I need the piece that ties the hip pitch actuator to the hip fork. Everything is on one axis; z = 0 is the actuator's output face.

The output has a centring disc 96 mm across that goes 1.5 into your part, twelve M5 threads on an 84 circle, and a 5 mm dowel, 2 high, at radius 29, midway between two of the threads. The fork's plate starts at z = 15 and is 12 thick. It has a centring bore of 40 mm, 2.5 deep, and eight holes for M6 screws on a 51 circle, put in from its far side; the dowel's angle is midway between two of these as well. The hub goes on the actuator first, and the fork comes after.

It passes 253 N m at peak, and standing on one leg adds about 77 N m of tilt. No play is allowed, or the robot sways. Two per robot, so 80 a year.

All its features are round and share one axis, so I turn it from 7075 in two chuckings and drill it.

A disc 102 mm across and 10 thick sits on the output, with a recess for the 96 mm disc. Twelve M5 screws hold it, heads sunk. At 253 N m each passes 253 / 0.042 / 12 = 0.5 kN, which friction can hold.

From z = 10 to the fork at 15 it narrows to a 62 mm neck. That keeps clear of the M5 heads and still leaves 2.5 mm outside the M6 threads. These run right through the hub, so the 16 mm screws find 10.5 mm of thread. They pass 1.24 kN each.

A spigot 40 mm across and 2 long centres the fork. The neck is sheared by only about 7 MPa at peak. It is short and wide to keep the joint stiff against the tilt.

CAD program (OpenSCAD, mm):

```openscad
// Hip hub.

$fn = 96;

HIP_PITCH_OUT = 26;
SLIP = 0.04;
LEAD = 0.4;
PILOT = 1.5;
CLEARANCE = 5.5;
HEAD = 8.5;

// joint actuator; its origin is the middle of the output face
out = 96;  // output flange, which is the link's pilot
pcd = 84;
m = 5;
output_holes = 12;
output_bore = 38;
tube = 40;

DISC = 102;  // outside of the disc on its output
FORK_X = [-53, -41];
HUB_T = 10;
HUB_NECK = 62;
HUB_SPIGOT = 40;
HUB_BORE = 35;

// screws that hold the hub on the output
output_screw = 12;
grip = output_screw - 1.7 * m;  // to the seat of the head

// dowel in the output
dowel_radius = round((tube + pcd - HEAD) / 4);
dowel_d = floor(m);
dowel_high = 2;

// threads in the hub's face
hub_pcd = 51;
hub_m = 6;
hub_holes = 8;

face = -FORK_X[1] - HIP_PITCH_OUT;
spigot = HUB_SPIGOT - SLIP;
eps = 0.01;

// Places its children evenly on a pitch circle.
module circle_of(pcd, count, first = 0) {
    for (k = [0 : count - 1])
        rotate(first + 360 * k / count)
            translate([pcd / 2, 0, 0])
                children();
}

// Revolves a profile of [diameter, z] about z.
module turn(profile) {
    rotate_extrude($fn = 192)
        polygon([for (p = profile) [p[0] / 2, p[1]]]);
}

module hole(d, z0, z1) {
    translate([0, 0, z0])
        cylinder(d = d, h = z1 - z0);
}

module body() {
    turn([
        // outside, with the spigot
        [DISC, -PILOT],
        [DISC, HUB_T - 2],
        [DISC - 4, HUB_T],
        [HUB_NECK, HUB_T],
        [HUB_NECK, face],
        [spigot, face],
        [spigot, face + 2 - LEAD],
        [spigot - 2 * LEAD, face + 2],
        // bore
        [HUB_BORE, face + 2],
        [HUB_BORE, HUB_T],
        [output_bore, HUB_T],
        [output_bore, 0],
        // pilot recess, with a lead-in at its mouth
        [out, 0],
        [out, -PILOT + LEAD],
        [out + 2 * LEAD, -PILOT]
    ]);
}

difference() {
    body();

    // dowel hole
    translate([dowel_radius, 0, 0])
        hole(dowel_d + 0.1, -0.5, dowel_high + 0.5);

    // clearance holes, with their counterbores
    circle_of(pcd, output_holes, 15) {
        hole(CLEARANCE, -0.5, grip + eps);
        hole(HEAD + 0.6, grip, HUB_T + eps);
    }

    // threads, right through
    circle_of(hub_pcd, hub_holes, 22.5)
        hole(hub_m, -0.5, face + 0.2);
}
```
